Inside a lamp tunnel that straddles a crop row, this half hoop carries 24 stainless wires of 3 mm on its crop side, which keep the strawberry plants off the glass. Measured as distance from the tunnel's centre line and height above ground, it seats on hexagonal posts, 7 mm across flats, at (482, 1006), (482, 1453), (414, 1605), (248, 1771) and (100, 1832), whose faces are upright, upright, at 45°, at 45° and level; the lowest has an M4 thread, and the others carry studs with a 6 mm shoulder 3.5 mm long and a 12 mm head. Lamp tubes of 26 mm diameter run behind it at (490, 1541) and (191, 1840), the guard must come off quickly for lamp changes in damp air, and 320 hoops are needed a year.

The strip must lie flat on five posts and stay off the tubes in the corners. One 45° bend at each corner would reach 186 mm from the corner's centre, but the tube begins at 182 mm. Two bends of 22.5° cut that corner and leave about 23 mm.

For quick removal, four slots 7 mm wide open on one edge. The hoop slides sideways under the stud heads, and a single screw through a 5.5 mm hole near its foot locks it. The 20 mm strip keeps 6.5 mm of metal behind each slot, and its 3 mm thickness leaves 0.5 mm of play under the heads. But the slots are as wide as posts of 7 mm: at four of the five, the strip would rest only on the hexagon's corners, which reach 0.5 mm past the slot, and a push could force it down over the post. Narrower slots don't cure this: even at the shoulder's own 6 mm they would leave only 0.5 mm of seat on each side. So the posts' designer is asked for posts 10 mm across flats, with the same length and threads, which give the strip 1.5 mm of seat on each side of a slot. The hoop is drawn for these, and none should be made before the posts are changed: on posts of 7 mm the weak seat remains.

It is 304 stainless like the wires, so they can be resistance welded to it, and the finished guard is passivated. Slots and outline are laser cut before folding.

The part in CadQuery (millimetres):

```python
"""Guard hoop."""

from math import radians, sin, tan
import cadquery as cq

ARCH_Y = 610
SPRING, SHOULDER, ARCH_R, FLANK_ANGLE = 1466, 194, 300, 45
CROWN_Y = ARCH_Y - ARCH_R - SHOULDER
FLANK = SHOULDER / sin(radians(FLANK_ANGLE))
SKIN = 2
TUBE_DEEP = 60
LINING = SKIN + TUBE_DEEP
STRINGERS = ((0, -460), (0, -13), (45, 25), (45, 260), (90, 16))  # facet and distance along it
REFLECTOR = 1
GUARD_POST, GUARD_FOOT, GUARD_TOP, GUARD_R = 65, 905, CROWN_Y - 18, 3
HOOP_WIDE = 20
HOOP_THICK = 3
HOOK_WIDE = 7  # slides on a 6 mm shoulder, and seats on a post 10 across flats
GUARD_DEPTH = LINING + REFLECTOR + GUARD_POST + HOOP_THICK  # of the hoops' inner faces
CLEAR = {3: 3.4, 4: 4.5, 5: 5.5, 6: 6.6, 8: 9, 10: 11}


def arch(facet, along=0, depth=0, x=0):
    """A place on the near half of the arch, Z outward. facet: 0 is the wall, 45 the flank, 90 the crown."""
    y, z = (ARCH_R - ARCH_Y, SPRING) if facet <= FLANK_ANGLE else (-CROWN_Y, SPRING + SHOULDER)
    return (
        cq.Location((x, y, z))
        * cq.Location((0, 0, 0), (1, 0, 0), 90 - facet)
        * cq.Location((0, along, ARCH_R - depth))
    )


def arch_block(depth, r):
    """All that lies under the hoop's face at this depth, with its four bends rounded to r."""
    extra = (GUARD_DEPTH - depth) * tan(radians(FLANK_ANGLE / 4))  # an outer face runs on past the inner corner
    places = (
        (0, GUARD_FOOT - SPRING),
        (0, extra),
        (45, -extra),
        (45, FLANK + extra),
        (90, -extra),
        (90, GUARD_TOP),
    )
    points = [arch(facet, along, depth).toTuple()[0][1:] for facet, along in places]
    return (
        cq.Workplane("YZ")
        .polyline(points + [(GUARD_TOP - CROWN_Y, GUARD_FOOT)])
        .close()
        .extrude(HOOP_WIDE / 2, both=True)
        .edges("|X and (not <Z) and (not >Y)")
        .fillet(r)
    )


def make_guard_hoop():
    """Half a hoop, with two bends of 22.5 degrees at each corner of the tunnel. Y = 0 is the tunnel's centre line, the hoop lies toward -Y, and Z is the height above ground. It hooks sideways on four studs, and one screw at its foot locks it."""
    hoop = arch_block(GUARD_DEPTH - HOOP_THICK, GUARD_R + HOOP_THICK).cut(arch_block(GUARD_DEPTH, GUARD_R))
    hoop = hoop.cut(
        cq.Workplane(cq.Plane(arch(*STRINGERS[0], GUARD_DEPTH))).circle(CLEAR[5] / 2).extrude(HOOP_THICK)
    )
    for stringer in STRINGERS[1:]:
        hoop = hoop.cut(
            cq.Workplane(cq.Plane(arch(*stringer, GUARD_DEPTH)))
            .center(HOOP_WIDE / 2, 0)
            .slot2D(HOOP_WIDE + HOOK_WIDE, HOOK_WIDE)
            .extrude(HOOP_THICK)
        )
    return hoop


result = make_guard_hoop()
```
